A servo in a robot's forearm bends the wrist through a crank, a link and a lever. You have the link.

Its two pivots are 104 mm apart. Crank and lever are both 18.5 mm long and stand square to the link in mid-position; they swing ±60° together. The servo's peak is 6 N m, so at the ends of the swing the link carries 6 / (0.0185 × cos 60°) = 650 N, pushing as well as pulling.

Each pivot is a hardened shoulder screw, 4 mm in diameter. Its shoulder is 2.5 mm long and stands on the crank's or the lever's face; its head is 6 mm across and 2 mm high. From those faces to the forearm's side wall there are 5.5 mm. The link has to turn freely under the heads. At one end of the swing it also passes the wrist's pivot boss, which is 9 mm across and stands through the link's plane.

It runs dry, under a cover. Two per robot, 2,000 a year.

Pushing decides, since a thin strip buckles long before it tears. The shoulder screws allow little more than 2 mm of thickness, so I take 2 mm and find the width. At 8 mm, π² × 193,000 × 5.33 / 104² = 940 N, against 650 N needed.

The eyes need no extra width. Beside a 5.5 mm hole 5 mm² remain, which 650 N loads with 130 N/mm²; 304 yields at about 200. A straight strip with round ends, 112 mm long, is therefore enough. At the end of the swing its centre line is 18.5 × cos 60° = 9.25 mm from the wrist's axis, so its edge clears the boss by 0.75 mm; it can't be made much wider.

I laser-cut it from stainless 304, which needs no coating against rust. The holes are reamed to 5.5 mm after cutting, because a laser's edge is too rough to hold a bush and any play shows at the hand.

Without bushes the pivots wouldn't last: 650 N on 4 × 2 mm is 81 N/mm², and bare 304 that runs dry on a hardened screw galls well below that. Both holes therefore take pressed-in steel-backed PTFE bushes, 4 × 5.5 mm and cut to 2 mm long, which bear some 140 N/mm² in slow motion. The screws' 6 mm heads keep them in.

With 2 mm of link on a 2.5 mm shoulder, 0.5 mm of side play is left.

The part in CadQuery (millimetres):

```python
"""Wrist link."""

import cadquery as cq

FLEX_Z = 104
LINK_BUSH = 5.5  # outside diameter of the bushes that are pressed into the eyes


def make_wrist_link():
    return (
        cq.Workplane("XY")
        .center(0, FLEX_Z / 2)
        .slot2D(FLEX_Z + 8, 8, 90)
        .extrude(2)
        .pushPoints([(0, -FLEX_Z / 2), (0, FLEX_Z / 2)])
        .circle(LINK_BUSH / 2)
        .cutThruAll()
    )


result = make_wrist_link()
```
